On top of a transformer's steel frame, small upright brackets hold the accessories that people read. One design serves every place.

- It stands on the top flange of a steel channel, directly over the channel's 10 mm web, with its back flush with the back of the web. Heights below are from that flange.
- One bracket holds a temperature controller of 1.2 kg, 160 wide, 72 high and 100 deep. Its flat back has two M8 threads, 15 deep, 70 apart and 23 up. It stands on the flange, with its back against the bracket's front.
- Another holds a rating plate, 140 x 68 x 1.2, with holes at the same two points.
- Two more, on the front, stay free in the standard unit.
- The bracket must hide behind the controller's back.
- The controller's weight acts 50 out from its back: 12 N × 50 mm = 0.6 N·m.
- Dry indoor air, with decades of service.
- Four in each transformer, 1,200 a year.

Two screw points 23 above a flange need no more than a flat plate on edge. It is laser-cut from 6.35 S235, welded along its 112 bottom edge and painted with the frame. The weld is laid from the back only, in a bevel of 4 ground along that edge: a fillet in front would hold the controller's lower edge off the plate. Nothing is folded, since the controller's back is itself upright.

Strength does not decide the thickness: 0.6 N·m on a section of 112 x 6.35 gives 600 / (112 × 6.35² / 6) = 0.8 MPa. The plate does suit the screws. An M8 x 20 through a 2 thick spring washer goes 11.6 into the controller's 15 of thread, so it does not bottom.

The height of 36 leaves 4 above an 18 washer, and 14 below it for the weld and a spanner. The width of 112 leaves 12 beside each washer and stays inside the controller's 160. Holes of 9 give the M8 screws some play. The top corners are rounded to 3.

The part in OpenSCAD (millimetres):

```openscad
// Top bracket.

$fn = 96;

PLATE_T = 6.35;
BRACKET_W = 112;
BRACKET_H = 36;
BRACKET_R = 3;
BRACKET_HOLE_X = 35;
BRACKET_HOLE_H = 23;
SIDES = [-1, 1];
d = 9;  // M8 clearance

module outline() {
    difference() {
        hull() {
            translate([-BRACKET_W / 2, 0])
                square([BRACKET_W, BRACKET_H - BRACKET_R]);
            for (s = SIDES)
                translate([s * (BRACKET_W / 2 - BRACKET_R), BRACKET_H - BRACKET_R])
                    circle(r = BRACKET_R);
        }
        for (s = SIDES)
            translate([s * BRACKET_HOLE_X, BRACKET_HOLE_H])
                circle(d = d);
    }
}

rotate([90, 0, 0])
    linear_extrude(height = PLATE_T)
        outline();
```
